Between a motor's terminal box and its lid, 1.6 mm of gap has to be sealed against coolant jets, and the joint is opened now and then for wiring; 1,000 seals are needed a year. The box's rim is 171 mm square outside with 11 mm corner radii, and its inner walls lie 78 mm from the middle. Corner posts reach in to 66 mm from the middle lines, and on each stands a round metal stop, 9 mm across, centred 74 mm from both middle lines.

The metal stops fix the gap, so the seal only has to fill it with steady pressure. Soft closed-cell silicone sponge does that with light screws, and it follows cast faces that aren't perfectly flat. Open-cell foam won't do: coolant would soak through it. I take 2.5 mm sheet, which the gap squeezes by 36%.

The outline is 170 mm square, half a millimetre inside the rim all round. The window follows the inner walls and leaves a band 7 mm wide. At the corners it widens to cover the posts, so the seal passes inside each screw as well as outside.

Four 9.2 mm holes fit over the stops and hold the gasket in place while the lid goes on. A steel-rule die cuts outline, window and holes in one stroke.

The part in FreeCAD (millimetres):

```python
"""Lid gasket."""

import FreeCAD as App
import Part
from FreeCAD import Vector

GASKET_T = 2.5
LID_STOP_D, STOP_PLAY = 9, 0.2
BOX_TOP = 165
BOX_RIM = 171
BOX_RIM_R = 11
BOX_WALL = 4.5
LID_SCREW_AT = 74
LID_BOSS_R = 8
LID_GASKET = BOX_RIM - 1


def square_of(half):
    return [(half, half), (-half, half), (-half, -half), (half, -half)]


def outline(corners, z):
    """A face at height z through right-angled corners (x, y, radius)."""
    points = [Vector(x, y, z) for x, y, radius in corners]
    arcs = []
    for i, point in enumerate(points):
        radius = corners[i][2]
        back = (points[i - 1] - point).normalize()
        ahead = (points[(i + 1) % len(points)] - point).normalize()
        inward = back + ahead
        centre = point + inward * radius
        middle = centre - inward * (radius / inward.Length)
        arcs.append((point + back * radius, middle, point + ahead * radius))

    edges = []
    for arc, following in zip(arcs, arcs[1:] + arcs[:1]):
        edges.append(Part.Arc(*arc).toShape())
        edges.append(Part.LineSegment(arc[2], following[0]).toShape())
    return Part.Face(Part.Wire(edges))


def mirrored(corners):
    return corners + [(c[0], -c[1], *c[2:]) for c in reversed(corners)]


def mirrored_across(corners):
    return corners + [(-c[0], *c[1:]) for c in reversed(corners)]


def lid_gasket_window():
    edge, ear = BOX_TOP / 2 - BOX_WALL, LID_SCREW_AT - LID_BOSS_R
    corner = [(edge, ear, 2), (ear, ear, LID_BOSS_R), (ear, edge, 2)]
    return mirrored(mirrored_across(corner))


bottom = -GASKET_T / 2
up = Vector(0, 0, GASKET_T)

rim = [(x, y, BOX_RIM_R) for x, y in square_of(LID_GASKET / 2)]
gasket = outline(rim, bottom).extrude(up)
gasket = gasket.cut(outline(lid_gasket_window(), bottom).extrude(up))
for x, y in square_of(LID_SCREW_AT):
    gasket = gasket.cut(Part.makeCylinder((LID_STOP_D + STOP_PLAY) / 2, GASKET_T, Vector(x, y, bottom)))

result = gasket
Part.show(result)
```
